Two small belt drives in a robot's wrist need 600 of these toothed pulleys a year, for 9 mm wide belts of the HTD 5M profile. Each sits on an 8 mm shaft with a flat 0.5 mm deep, centred 7.25 mm from one end of the pulley, and has 16 mm of length under a cover. It passes up to 0.9 N m both ways and runs at up to 5,300 rpm; the pulleys of a pair face opposite ways, and the belt must be kept from running off either side.

With 20 teeth the pitch radius is 15.9 mm, so 0.9 N m pulls the belt with only 57 N. Aluminium 6061-T6 carries that and adds little inertia at 5,300 rpm. The blank is turned from bar and its grooves are milled.

Only one end has a flange, 35.7 mm across and 2 mm thick. As the pulleys of a pair face opposite ways, their two flanges hold the belt between them. It can still be slipped on from the open side, and the blank stays one simple turned piece. The toothed part is 10.5 mm wide for the 9 mm belt, which makes 12.5 mm in all.

An M4 set screw comes in through a tooth groove at mid-width and bears on the shaft's flat. At 3.5 mm radius it takes about 260 N.

CAD program (CadQuery, mm):

```python
"""Wrist pulley."""

import math
import cadquery as cq

BELT_PITCH = 5
BELT_LINE = 0.57
GROOVE = dict(r=1.65, depth=2.2, tip=0.5)  # HTD 5M
WRIST_PULLEY = dict(teeth=20, width=10.5)
PULLEY_FLANGE = 2
WRIST_SHAFT = 8


def polar(r, angle):
    return r * math.cos(math.radians(angle)), r * math.sin(math.radians(angle))


def pulley_radius(teeth):
    return round(teeth * BELT_PITCH / 2 / math.pi - BELT_LINE, 2)


def groove_centres(teeth):
    """Of the groove on +x: the centre of its bottom, and of the radius on the next tooth's tip."""
    bottom, tip, apart = pulley_radius(teeth) - GROOVE["depth"] + GROOVE["r"], pulley_radius(teeth) - GROOVE["tip"], GROOVE["r"] + GROOVE["tip"]
    return cq.Vector(bottom, 0), cq.Vector(*polar(tip, math.degrees(math.acos((bottom ** 2 + tip ** 2 - apart ** 2) / (2 * bottom * tip)))))


def pulley_hole(teeth, width, bore):
    r = pulley_radius(teeth)
    return (
        cq.Workplane("YZ", origin=(r, 0, PULLEY_FLANGE + width / 2))
        .circle(4 / 2)
        .extrude(-(r - bore / 2 + 0.6))
    )


def pulley_grooves(teeth, width):
    r = pulley_radius(teeth)
    bottom, tip = groove_centres(teeth)
    flank, rim = bottom + (tip - bottom).normalized() * GROOVE["r"], tip.normalized() * r
    middle = tip + ((flank - tip) + (rim - tip)).normalized() * GROOVE["tip"]
    groove = (
        cq.Workplane("XY", origin=(0, 0, PULLEY_FLANGE))
        .moveTo(flank.x, flank.y)
        .threePointArc((middle.x, middle.y), (rim.x, rim.y))
        .lineTo(1.1 * rim.x, 1.1 * rim.y)
        .lineTo(1.1 * r, 0)
        .lineTo(1.1 * rim.x, -1.1 * rim.y)
        .lineTo(rim.x, -rim.y)
        .threePointArc((middle.x, -middle.y), (flank.x, -flank.y))
        .threePointArc((r - GROOVE["depth"], 0), (flank.x, flank.y))
        .close()
        .extrude(width)
        .val()
    )
    return cq.Workplane("XY").polarArray(0, 0, 360, teeth).eachpoint(lambda place: groove.moved(place))


def pulley(teeth, width, bore):
    r = pulley_radius(teeth)
    return (
        cq.Workplane("XY")
        .circle(r + 2.5)
        .extrude(PULLEY_FLANGE)
        .edges("%CIRCLE")
        .chamfer(0.3)
        .faces(">Z")
        .workplane()
        .circle(r)
        .extrude(width)
        .faces(">Z")
        .edges()
        .chamfer(0.3)
        .faces(">Z")
        .workplane()
        .hole(bore)
        .edges("%CIRCLE")
        .edges(cq.selectors.RadiusNthSelector(0))
        .chamfer(0.3)
        .cut(pulley_grooves(teeth, width))
        .cut(pulley_hole(teeth, width, bore))
    )


result = pulley(**WRIST_PULLEY, bore=WRIST_SHAFT)
```
